To charge a cleaning robot, a sprung pad 10 mm across presses on each of two terminals at its rear and passes 8 A, arriving up to 4 mm off centre. From the outer face of a 1.9 mm steel panel, the terminal's touching face must stand 20 mm out; an insulating bush, 25 mm across with a 6.2 mm bore, ends 12 mm out, and behind the panel come a 1.6 mm insulating washer and a 1 mm ring terminal with a 6 mm eye. The place is splashed with water and detergent, and the yearly need is 6,000.

A pad 10 mm wide and 4 mm off either way needs 18 mm of flat face. The head is 22 mm across with a 1 mm chamfer, which leaves 20 mm, and it stays inside the 25 mm bush. It is 8 mm high, the distance from the bush's end to the touching plane.

I turn it from C360 brass, which conducts well and cuts cleanly, and nickel plate it against the wet. The 6 mm stem is 26 mm long. Bush, panel, washer, terminal and two 3 mm nuts take 12 + 1.9 + 1.6 + 1 + 6 = 22.5 mm, so 3.5 mm stands free. Only the last 14 mm is threaded M6. The terminal is held between the two nuts, so the joint does not depend on the plastic bush. At 8 A the thread's 20 mm² carries 0.4 A/mm².

The part in CadQuery (millimetres):

```python
"""Contact. z = 0 is under its head, on the bush's end, 12 mm out from the panel's outer face; z points outward."""

import cadquery as cq

CONTACT_HEAD = (22, 8)
CONTACT_STEM = (6, 26, 14)


def turned(profile):
    """Revolves a profile of (radius, z) about z."""
    return cq.Workplane("XZ").polyline(profile).close().revolve(360, (0, 0), (0, 1))


(head, high), (stem, length, _) = CONTACT_HEAD, CONTACT_STEM
contact = turned([(0, -length), (stem / 2 - 0.7, -length), (stem / 2, 0.7 - length), (stem / 2, 0), (head / 2, 0), (head / 2, high - 1), (head / 2 - 1, high), (0, high)])

result = contact
```
